In a welded conveyor frame of 63.5 x 3.2 mm square steel tube, the roller bed's two rails run inside the legs and need a support at each of the six legs. Measured from the conveyor's centre line, a leg's inner face is at 518 mm and the rail covers 386.5 to 450 mm; the rail's underside is 826.5 mm above the floor. Each support carries its share of a 220 kg bed and panel, and a person of 100 kg may lean on the rail above it: about 1.4 kN. Make 72 a year.

The rail's weight hangs 100 mm inside the leg, so this is a short cantilever. A length of the frame's own 63.5 x 3.2 mm S235 tube suits it: its end covers the leg's face for a weld all round, and its flat top lies under the rail.

It is 131.75 mm long. That takes it from the leg's inner face to the rail's far edge, so the rail bears across its whole width and can be welded along both sides.

At the leg, the bending stress is 1,400 N x 100 mm / 13,900 mm³ = 10 MPa, so no gusset is needed. Both ends are sawn square, with no holes or other machining. The bracket is painted with the welded frame.

The model, in CadQuery:

```python
"""Rail bracket. Reaches from a leg under the inner rail.

It is drawn standing on end: z = 0 is at the leg's inner face, and z runs level toward the conveyor's centre line.
"""

import cadquery as cq

TUBE, TUBE_WALL, TUBE_R = 63.5, 3.175, 6
INNER_RAIL_Y = 418.25
LEGS_Y = 550

length = LEGS_Y - INNER_RAIL_Y
size = TUBE
wall = TUBE_WALL
r = TUBE_R
bore = size - 2 * wall

tube = cq.Workplane("XY").rect(size, size).extrude(length).edges("|Z").fillet(r)
cavity = cq.Workplane("XY").rect(bore, bore).extrude(length).edges("|Z").fillet(r - wall)

result = tube.cut(cavity)
```
